Inside the drive of a steered truck wheel, a pair of spur gears carries the motor's torque sideways. This is the driven one; it sits on the input shaft of the wheel's gearbox.

- It meshes with a steel gear of module 2, 20° pressure angle, 32 teeth and 16 mm face, at 64 mm between centres. Both turn at the same speed.
- Shaft: 20 mm in diameter, 15.5 mm long, with a key 6 mm wide and 15 mm long. It ends in an M8 thread. At its foot is a shoulder 26 mm in diameter, 2 mm above the floor of the pocket, on which the gear seats.
- Torque: 11 N m in steady running, 25 N m at peak, both ways. Speed: up to 600 rpm.
- Room: a greased pocket 72 mm wide and 20 mm deep. Above it a recess of 28 mm is free for whatever holds the gear on.
- Yearly need: 400.

Equal speed at 64 between centres gives 32 teeth of module 2, 68 over the tips. What remains to settle is whether a plain disc is strong enough.

At 25 N m the teeth push with 25 / 0.032 = 780 N. Over a 16 face that is about 68 MPa at the tooth root. The key's side sees about 67 MPa. Both are light for heat-treated 42CrMo4, which is chosen for wear under many reversals.

So the gear needs no hub: it is 16 thick throughout, bored 20 and broached for the key. A washer and screw on the shaft's end can clamp it flat, which saves a set screw and its thread. The blank is turned from heat-treated bar and then hobbed, so nothing distorts afterwards. Each tooth is cut 0.16 thin to give the mesh backlash.

CAD program (CadQuery, mm):

```python
"""Output gear."""

import math
import cadquery as cq

MODULE, BACKLASH, FACE = 2, 0.16, 16
SPUR_TEETH = 32
KEYS = {10: (3, 1.4), 16: (5, 2.3), 20: (6, 2.8)}                     # DIN 6885: width, depth in the hub
SHAFT = 20
EDGE = 0.5


def tooth_gap(count):
    """The gap after the tooth on +x of an involute wheel of 20 degrees."""
    pitch = MODULE * count / 2
    base, root, tip = pitch * math.cos(math.radians(20)), pitch - 1.25 * MODULE, pitch + MODULE + 0.2

    def involute(r):
        a = math.acos(min(base / r, 1))
        return math.tan(a) - a

    def spot(r, s):
        half = math.pi / 2 / count + BACKLASH / 2 / pitch - involute(pitch) + involute(r)
        angle = math.pi / count + s * half
        return r * math.cos(angle), r * math.sin(angle)

    middle = (base + tip) / 2
    return (
        cq.Workplane("XY")
        .workplane(offset=-1)
        .moveTo(*spot(root, -1))
        .lineTo(*spot(base, -1))
        .threePointArc(spot(middle, -1), spot(tip, -1))
        .lineTo(*spot(tip, 1))
        .threePointArc(spot(middle, 1), spot(base, 1))
        .lineTo(*spot(root, 1))
        .close()
        .extrude(FACE + 2)
    )


def tip_d(teeth):
    return MODULE * (teeth + 2)


def make_output_gear():
    gear = (
        cq.Workplane("XY")
        .circle(tip_d(SPUR_TEETH) / 2)
        .circle(SHAFT / 2)
        .extrude(FACE)
        .edges("%CIRCLE")
        .chamfer(EDGE)
    )

    width, depth = KEYS[SHAFT]
    keyway = cq.Workplane("XY").box(SHAFT / 2 + depth, width, FACE, centered=(False, True, False))

    gap = tooth_gap(SPUR_TEETH).val()
    gaps = cq.Compound.makeCompound(
        [gap.rotate((0, 0, 0), (0, 0, 1), 360 / SPUR_TEETH * k) for k in range(SPUR_TEETH)]
    )
    return gear.cut(keyway).cut(gaps)


result = make_output_gear()
```
